The blade of a folding razor swings through about 300 degrees on one pin, which also clamps the joint so that friction holds the blade at any angle. The pin runs through bores of 2.5 to 2.7 mm in a stack of metal parts 11.3 mm high; at each end it bears on a collar whose flat top is 3.6 mm across, and it may rise no more than 1 mm above that. It must keep up a squeeze of 130 N, take up small differences in the height of the stack, and allow later tightening with hand tools. When the shut razor is gripped hard, the blade pulls sideways on the pin's middle 3.5 mm with 163 N, shared by plates whose centres are 0.9 mm from the blade's faces. The joint gets wet and soapy; 200 razors are built a year, each with one pin.

A pin peened at both ends meets three demands at once: hammering closes the stack whatever its exact height, sets the squeeze by feel, and can be repeated years later with a few taps. A screw would need locking against the swinging blade.

I cut it from 2.4 mm nickel silver rod, which is ductile enough to peen and doesn't rust. The heads are domes 3.2 mm across and 0.7 mm high, so they sit wholly on the collars' flats and feel smooth. Each bears on 3.1 mm² round the bore, at 41 MPa.

The squeeze puts 130 / 4.52 = 29 MPa of tension in the shank. The sideways pull adds 163 / (2 × 4.52) = 18 MPa of shear, and bending, greatest at mid-length, of about 82 N × (0.9 + 3.5 / 4) mm / 1.36 mm³ = 107 MPa. Nickel silver rod carries these together.

The model, in CadQuery:

```python
"""Pivot pin. As peened: the two heads squeeze the stack of metal parts against the blade, which is SHANK_T thick here."""

import math

import cadquery as cq

SHANK_T = 3.5
LINER_T = 0.8
PIVOT_D = 2.4
COLLAR_T = 2.6
HEAD_D, HEAD_H = 3.2, 0.7
WASHER_T = 0.5
SLOT = SHANK_T + 2 * WASHER_T
SCALE_Z = SLOT / 2 + LINER_T
PIVOT_GRIP = 2 * (SCALE_Z + COLLAR_T)

z = PIVOT_GRIP / 2

# domed head: sphere radius and a point halfway along its arc
dome_r = ((HEAD_D / 2) ** 2 + HEAD_H**2) / (2 * HEAD_H)
half_angle = math.asin(HEAD_D / 2 / dome_r) / 2
mid_x = dome_r * math.sin(half_angle)
mid_z = z + HEAD_H - dome_r * (1 - math.cos(half_angle))

result = (
    cq.Workplane("XZ")
    .moveTo(0, -z - HEAD_H)
    .threePointArc((mid_x, -mid_z), (HEAD_D / 2, -z))
    .lineTo(PIVOT_D / 2, -z)
    .lineTo(PIVOT_D / 2, z)
    .lineTo(HEAD_D / 2, z)
    .threePointArc((mid_x, mid_z), (0, z + HEAD_H))
    .close()
    .revolve(360, (0, 0, 0), (0, 1, 0))
)
```
